Design the closure for the petrol tank of a drone. It is opened by hand, often with gloves, at every refuelling.

All heights count from the mouth of the neck. The neck has an external thread M48 x 2 that runs 32 mm down, and most of it should be covered against grit. A flat ring gasket, 48.5 mm outside, 36.5 inside and 2 thick, seals on the mouth and works at 1.6 mm. A bought breather valve stands on top, in the middle; its M5 stem is 5 mm long under an 8 mm flange. A plastic cover comes within 52 mm of the neck's axis at one side.

Pressure in the tank is close to that of the air around it. Expect petrol, sun and light rain. 100 a year are needed.

Petrol and a thread that is turned by hand at each filling suggest acetal: it resists fuel and slides well on the neck. The bar is black, because natural acetal chalks and cracks in the sun. At 100 a year it is turned from bar; a mould with an unscrewing core would not pay.

The cap is 56 mm across and 34 high, well inside the 52 mm radius. Its top is 5 mm thick, the length of the breather's stem, with an M5 thread for it. The bore is 29 mm deep. With the gasket at 1.6 mm, the cap covers 27.4 mm of the neck and leaves 4.6 mm of thread below, so the gasket stops the cap and not the thread's end. The last 6 mm of the bore open to 49 mm: the gasket lies there, and the threading tool runs out.

Eighteen flutes, 1 mm deep, give gloves a grip and leave at least 2.5 mm of wall.

The model, in FreeCAD:

```python
"""Filler cap. z counts up from its lower rim, which lies 27.4 below the neck's mouth when the cap is shut."""

import math

import FreeCAD as App
import Part
from FreeCAD import Vector

FILLER_D = 48
CAP_RELIEF = 6
CAP_D = 56
CAP_H = 34
CAP_TOP = 5
VENT_M = 5
CAP_FLUTES, CAP_FLUTE_R, CAP_FLUTE_DEPTH, CAP_RIM = 18, 6, 1, 6  # the cap's grip


def polar(r, angle):
    return r * math.cos(math.radians(angle)), r * math.sin(math.radians(angle))


def ring_of(r, count, start=0):
    return [polar(r, start + 360 * i / count) for i in range(count)]


def rounds(points, d, z0, z1):
    """Upright bosses or holes."""
    return [Part.makeCylinder(d / 2, z1 - z0, Vector(x, y, z0)) for x, y in points]


def turned(profile):
    """A profile of (radius, length) points, revolved about z."""
    points = [Vector(r, 0, z) for r, z in profile]
    half = Part.Face(Part.makePolygon(points + points[:1]))
    return half.revolve(Vector(0, 0, 0), Vector(0, 0, 1), 360)


r, deep = CAP_D / 2, CAP_H - CAP_TOP
cap = turned([(FILLER_D / 2, 0), (r - 0.5, 0), (r, 0.5), (r, CAP_H - 1.5), (r - 1.5, CAP_H), (VENT_M / 2, CAP_H), (VENT_M / 2, deep),
              (FILLER_D / 2 + 0.5, deep), (FILLER_D / 2 + 0.5, deep - CAP_RELIEF), (FILLER_D / 2, deep - CAP_RELIEF)])
cap = cap.cut(rounds(ring_of(r + CAP_FLUTE_R - CAP_FLUTE_DEPTH, CAP_FLUTES), 2 * CAP_FLUTE_R, CAP_RIM, CAP_H))

result = cap.removeSplitter()
Part.show(result)
```
